We need the side wall of a small toy tank, 40,000 a year. It carries four 2 mm axles and holds the cross panels. Datum: x forward from midway between the end axles, z up.

- Axles: (±74, 37.5) and (±39, 17), turning at up to 190 rpm.
- Deck: 10 mm tabs at x -70, -12 and 52, z 51; 2.3 mm screws at x -45 and 34.
- Floor: 10 mm tabs at x -66 and 56, z 23.5; screws at x -76 and 47.
- Rear plate: upright 10 mm tab at (-87, 37.3).
- Nose plates: 8 mm tabs at (68.8, 45.2), falling forward at 35°, and at (71.3, 27.6), rising forward at 42°.

All tabs are 3 mm thick and 3 mm long. A rubber track runs close outside the wall, round wheels of 41 mm (end) and 30 mm (road). A press on the tank can put 45 N on a road axle hole. Indoor use.

Everything this wall does lies in one plane, so I laser-cut it from 3 mm plywood. Slots, bearings and screw holes then come out in one cut, correctly placed to each other, and the tabs end flush with the outside.

Slots are 0.2 mm larger than the tabs each way. Screw holes are 2.5 mm, so the 2.3 mm screws pass freely and pull the cross panels tight. The axles run directly in 2.3 mm holes: 45 N over 2 x 3 mm is only 7.5 MPa, so bushes aren't needed.

The outline stays within the track's path, so a track pushed sideways finds no wooden corner to rub on. A square upper tail corner would lie 24.4 mm from the rear axle, outside the 20.5 mm wheel radius. Rounding both tail corners to R10 brings them just inside it. The other corners are R5. The top edge, at z 55, passes 3 mm below the upper run.

CAD program (build123d, mm):

```python
"""Hull side, drawn lying flat: x is the brief's x, y is the brief's z, and the thickness runs along z."""

from build123d import *

PLY = 3
SLOT_PLAY = 0.2
TAB, SHORT_TAB = 10, 8
SCREW_HOLE = 2.5
TRACK_T = 3
ROAD_GRIP = 1
ROAD_TYRE_D = 30
END_X, END_Z = 74, 37.5
ROAD_X, ROAD_Z = 39, ROAD_TYRE_D / 2 - ROAD_GRIP + TRACK_T
AXLE_HOLE = 2.3
SIDE_OUTLINE = [(-50, 11.5), (60, 11.5), (88, 37), (62, 55), (-91, 55), (-91, 22)]
SIDE_R, TAIL_R = 5, 10  # the tail's corners stay inside the track's path
DECK_Z, DECK_X, DECK_TABS, DECK_SCREWS = 49.5, (-88.5, 64), (-70, -12, 52), (-45, 34)
FLOOR_Z = 22
FLOOR_TABS = (-66, 56)
FLOOR_SCREWS = (-76, 47)
FLOOR_TOP = FLOOR_Z + PLY
NOSE_AT = (63, 47.4)
NOSE_ANGLE = -35
NOSE_TAB = 6
CHIN_AT, CHIN_ANGLE, CHIN_L = (80.5, 33.8), 42, 22
REAR_AT, REAR_H = (DECK_X[0] + PLY, FLOOR_TOP), DECK_Z - FLOOR_TOP
CUT = Mode.SUBTRACT


def slot(length):
    """Cuts the slot for a tab out of the current sketch."""
    Rectangle(length + SLOT_PLAY, PLY + SLOT_PLAY, mode=CUT)


with BuildPart() as side:
    with BuildSketch() as outline:
        Polygon(*SIDE_OUTLINE, align=None)
        fillet(outline.vertices().sort_by(Axis.X)[2:], SIDE_R)
        fillet(outline.vertices().group_by(Axis.X)[0], TAIL_R)
        for z, tabs, screws in ((DECK_Z, DECK_TABS, DECK_SCREWS), (FLOOR_Z, FLOOR_TABS, FLOOR_SCREWS)):
            with Locations([(x, z + PLY / 2) for x in tabs]):
                slot(TAB)
            with Locations([(x, z + PLY / 2) for x in screws]):
                Circle(SCREW_HOLE / 2, mode=CUT)
        for at, angle, along, tab in ((NOSE_AT, NOSE_ANGLE, NOSE_TAB, SHORT_TAB), (CHIN_AT, CHIN_ANGLE, -CHIN_L / 2, SHORT_TAB), (REAR_AT, 90, REAR_H / 2, TAB)):
            with Locations(Location(at, angle) * Pos(along, PLY / 2)):
                slot(tab)
        with Locations((-END_X, END_Z), (END_X, END_Z), (-ROAD_X, ROAD_Z), (ROAD_X, ROAD_Z)):
            Circle(AXLE_HOLE / 2, mode=CUT)
    extrude(amount=PLY)

result = side.part
```
